We need 80,000 of these a year: four support each small laboratory rack and stop it sliding on the bench. The foot is pushed up into a hole in a stiff polypropylene body and stays there for good; common glue won't hold on that plastic.

Measure from the body's flat underside, on the hole's axis. The mouth is 6.3 mm across and narrows to 5.5 mm at 0.4 mm up. From 1.5 mm it widens at 45° to 6 mm, then stays open to at least 6 mm up. A drain slot 2.5 mm wide crosses the hole and reaches just past 5 mm from the axis; leave its end open. The seat around the mouth is 9 mm across.

Keep the underside 1 to 3 mm off the bench. One foot may carry 42 N. Pressed with 4.4 N, it should resist 3 N sideways. Expect −196 to 121 °C, steam, ethanol and bleach.

The foot has to grip, survive steam and hold without glue, so I make it of silicone, about 60 Shore A, with a snap head. The 6.6 mm head squeezes through the 5.5 mm throat and stays pressed in the 6 mm bore. Its tip tapers to 4.5 mm to find the hole. The neck is 1.5 mm long, so the head bears on the 45° slope and draws the pad up against its seat.

The pad is 2 mm thick and 9 mm across at the top, which fills the seat but leaves the end of the slot open. It narrows to a flat tread about 6.7 mm across, with the edge rounded 0.6 mm.

I have it compression moulded on its side, many to a plate. The mould parts along the axis, so the head is no undercut. Sideways grip is still to be tested. Below about −50 °C the silicone is hard: the ledge keeps the foot in, but it won't grip until it thaws.

CAD program (CadQuery, mm):

```python
"""Foot. A push-in bumper: pad, neck and head; the shoulder is at z = 0."""

import cadquery as cq

LEDGE_H = 1.5
FOOT_D, TREAD_D, FOOT_H, FOOT_R = 9, 7.5, 2, 0.6
NECK_D, HEAD_D, TIP_D = 5.7, 6.6, 4.5
STEM_H, HEAD_LAND = 5, 1.5

foot = (
    cq.Workplane("XZ")
    .polyline([(0, -FOOT_H), (TREAD_D / 2, -FOOT_H), (FOOT_D / 2, 0), (0, 0)])
    .close()
    .revolve(360, (0, 0, 0), (0, 1, 0))
    .faces("<Z")
    .edges()
    .fillet(FOOT_R)
)

# The head bears on the sloping back of the ledge, and so draws the shoulder tight
stem = (
    cq.Workplane("XZ")
    .polyline([
        (0, 0), (NECK_D / 2, 0), (NECK_D / 2, LEDGE_H), (HEAD_D / 2, LEDGE_H),
        (HEAD_D / 2, LEDGE_H + HEAD_LAND), (TIP_D / 2, STEM_H), (0, STEM_H),
    ])
    .close()
    .revolve(360, (0, 0, 0), (0, 1, 0))
)

result = foot.union(stem)
```
